Two wheels drive a 550 g toy robot over hard floors. Each sits on one end of a steel axle and carries a soft tyre, 22 mm across and 5 mm wide, whose middle must run 15 mm from the axle's middle. From that same datum the axle steps down from 3 to 2 mm at 11.6 mm, and ends at 18 mm. A bearing rib's outer face is at 11.3 mm. The wheel turns inside a round cage of 21 mm inner radius. If one wheel is off the floor, the other takes all the torque that the drive's clutch lets through, about 57 mN m. The tyre must not creep off sideways as the wheels scrub in turns. Make 200,000 a year.

The wheel has two jobs: gripping a thin shaft and holding a tyre that is dragged sideways. Moulded polypropylene is tough and cheap, and gives enough to be pressed onto a 2 mm knurled end without cracking.

The hub is 6.4 mm long and uses the whole axle end, from shoulder to tip. Its 1.94 mm bore sees 57 N at 1 mm radius, spread over 40 mm², or 1.4 MPa. The shoulder sets the track, and the hub stays 0.3 mm clear of the rib.

The rim is 18 mm across and 5 mm wide, which leaves 2 mm for the tyre. A ridge 0.6 mm high round its middle sits in a groove of the tyre and keeps it from walking off. Web and rim are 1.4 and about 1.2 mm thick, near enough alike to cool evenly. The web is central, so both mould halves draw nearly the same depth.

CAD program (OpenSCAD, mm):

```openscad
// Drive wheel. Built along z, which points outward, about the middle of the tread.

$fn = 96;

WHEEL_D = 22;
TRACK = 30;
PRESS_D = 1.94;
CAGE_RIB_X = 10.5;

eps = 0.01;

// A hole with a lead-in at each end.
module bore(d, z0, z1) {
    r = d / 2;
    rotate_extrude()
        polygon([
            [0, z0 - eps], [r + 0.25, z0 - eps], [r + 0.25, z0], [r, z0 + 0.3],
            [r, z1 - 0.3], [r + 0.25, z1], [r + 0.25, z1 + eps], [0, z1 + eps]
        ]);
}

WHEEL_HUB_X = CAGE_RIB_X + 1.1;

r = WHEEL_D / 2 - 2;
hub = WHEEL_HUB_X - TRACK / 2;

module wheel() {
    difference() {
        rotate_extrude()
            polygon([
                [0, hub], [2.3, hub], [2.4, -0.7],
                [r - 1.3, -0.7], [r - 1.2, -2.5], [r, -2.5],
                [r, -0.8], [r + 0.6, -0.5], [r + 0.6, 0.5], [r, 0.8],
                [r, 2.5], [r - 1.2, 2.5], [r - 1.3, 0.7],
                [2.4, 0.7], [2.3, 3], [0, 3]
            ]);
        bore(PRESS_D, hub, 3);
    }
}

wheel();
```
